Sheets stacked 56 mm long form the steel core under the ten magnets of a servo motor's rotor, for 3,000 rotors a year.

What the sheet meets:
- a shaft seat of 36.06 mm, on which the stack is shrunk with 0.04 mm of grip;
- a slot in the shaft, 6 mm wide, its floor 15 mm from the axis, which keeps the sheets from turning;
- ten magnets, each spanning 32°, with an inner radius of 31.05 mm, glued on at equal spacing.

It carries 24.5 N m at 3,000 rpm and starts and reverses often, so low inertia helps. The magnets turn with it, and its field hardly changes.

As the field is nearly steady, iron loss is small and a plain 0.5 mm sheet, M400-50A, will do; 112 make the stack. A compound die punches bore, holes and outline in one stroke, so magnets and shaft share one centre.

The bore is 36.02 mm for the shrink fit. A tab 5.8 mm wide reaches 2.5 mm into the shaft's slot, with 0.1 mm free on each side and 0.5 mm at the floor.

The outside is 62 mm, which leaves 0.05 mm for glue under the magnets. Neighbouring magnets are 4° apart, about 2.2 mm. A rib 1.9 mm wide and 0.8 mm high stands in each gap and spaces them without a fixture.

Ten 6 mm holes on a 49 mm circle take about 14 % off the core's mass. They lie under the middle of each magnet, where the flux parts to both sides and the ring carries least. 3.5 mm of steel remains inside and outside them.

CAD program (FreeCAD, mm):

```python
"""Rotor lamination."""

import FreeCAD as App
import Part
from FreeCAD import Vector

POLES = 10
ROTOR_SHEET = 0.5
ROTOR_CORE_D = 62
POLE_RIB = (0.8, 1.9)  # height, width
VENT_D = 6
VENT_PCD = 49
TAB_W = 5.8
TAB_H = 2.5
ROTOR_BORE = 36
ROTOR_PRESS = 0.06  # the shaft's seat is this much over ROTOR_BORE, on the diameter
CORE_PRESS = 0.04  # in the laminations
ROTOR_SEAT_R = (ROTOR_BORE + ROTOR_PRESS) / 2


def rounded_plate(length, width, radius, corner):
    plate = Part.makeBox(length, width, ROTOR_SHEET, corner)
    upright = [e for e in plate.Edges if e.BoundBox.ZLength > ROTOR_SHEET / 2]
    return plate.makeFillet(radius, upright)


lamination = Part.makeCylinder(ROTOR_CORE_D / 2, ROTOR_SHEET)

# ribs that space the magnets
rib = rounded_plate(2 * POLE_RIB[0], POLE_RIB[1], 0.3,
                    Vector(ROTOR_CORE_D / 2 - POLE_RIB[0], -POLE_RIB[1] / 2, 0))
ribs = [rib.rotated(Vector(0, 0, 0), Vector(0, 0, 1), (i + 0.5) * 360 / POLES)
        for i in range(POLES)]
lamination = lamination.multiFuse(ribs).removeSplitter()

vent = Part.makeCylinder(VENT_D / 2, ROTOR_SHEET, Vector(VENT_PCD / 2, 0, 0))
vents = [vent.rotated(Vector(0, 0, 0), Vector(0, 0, 1), i * 360 / POLES)
         for i in range(POLES)]
bore = Part.makeCylinder(ROTOR_SEAT_R - CORE_PRESS / 2, ROTOR_SHEET)
lamination = lamination.cut(vents + [bore])

tab = rounded_plate(TAB_W, TAB_H + 1, 0.5, Vector(-TAB_W / 2, ROTOR_BORE / 2 - TAB_H, 0))
lamination = lamination.fuse(tab).removeSplitter()

result = lamination
Part.show(result)
```
